- Joins a microscope's mirror cube to its line camera, holds the 200 mm tube lens between them and keeps out stray light.
- Datum: the cube's exit face, x along the beam.
- Cube: 30 mm socket, 8 deep.
- Camera bracket: 10 mm thick, starting at x = 173, with a 30 mm hole through it.
- Lens: 25.9 mm across, 10 thick, 14 g; its camera-side face belongs at x = 8. It is put in from the cube's end and glued.
- The beam is 22 mm wide.
- The bracket carries the camera; the tube carries only the lens.
- The camera image stays sharp over about 0.4 mm along x.
- Lab temperature, 200 a year.

What matters is that lens, cube and camera share one line. A single tube with a turned spigot at each end does that. I start from drawn 6061 tube, so little metal is cut away.

The body is 36 mm across and 173 mm long, and its two shoulders set the distance between cube and bracket. The spigots are 29.95 mm, 0.05 under their sockets. One is 8 mm long; the other is 9, so it ends 1 mm short of the camera's face.

Inside, a 24 mm bore clears the 22 mm beam by 1 mm all round. From the cube's end it is opened to 26 mm for 16 mm, which puts the lens's shoulder at x = 8. Round the lens the spigot's wall is still 2 mm.

Aluminium's expansion does no harm: 173 mm grows 4 µm per kelvin, against 0.4 mm of focus depth at the camera. The whole tube is anodised black.

The model, in CadQuery:

```python
"""Lens tube. z runs along the beam from the tip of the cube's spigot, 8 mm inside the cube's exit face: z = x + 8."""

import cadquery as cq

LEAD_IN = 0.5
TUBE_STEPS, TUBE_BORES = [(29.95, 8), (36, 173), (29.95, 9)], [(26, 16), (24, 174)]  # for a 200 mm tube lens


def contour(steps, bore=False, edge=LEAD_IN):
    """(radius, z) along steps (diameter, length) from z = 0, with a lead-in on each outer corner."""
    out, z, way = [], 0, -1 if bore else 1
    for k, (diameter, length) in enumerate(steps):
        r = diameter / 2
        stands_out = lambda j: not 0 <= j < len(steps) or way * (diameter - steps[j][0]) > 2.5 * edge
        out += [(r - way * edge, z), (r, z + edge)] if stands_out(k - 1) else [(r, z)]
        z += length
        out += [(r, z - edge), (r - way * edge, z)] if stands_out(k + 1) else [(r, z)]
    return out


def turned(steps, bores=(), edge=LEAD_IN):
    """A round body along z."""
    outside = contour(steps, edge=edge)
    inside = contour(bores, True, edge) if bores else [(0, 0), (0, outside[-1][1])]
    return (
        cq.Workplane("XZ")
        .polyline([*outside, *reversed(inside)])
        .close()
        .revolve(360, (0, 0, 0), (0, 1, 0))
    )


tube = turned(TUBE_STEPS, TUBE_BORES)

result = tube
```
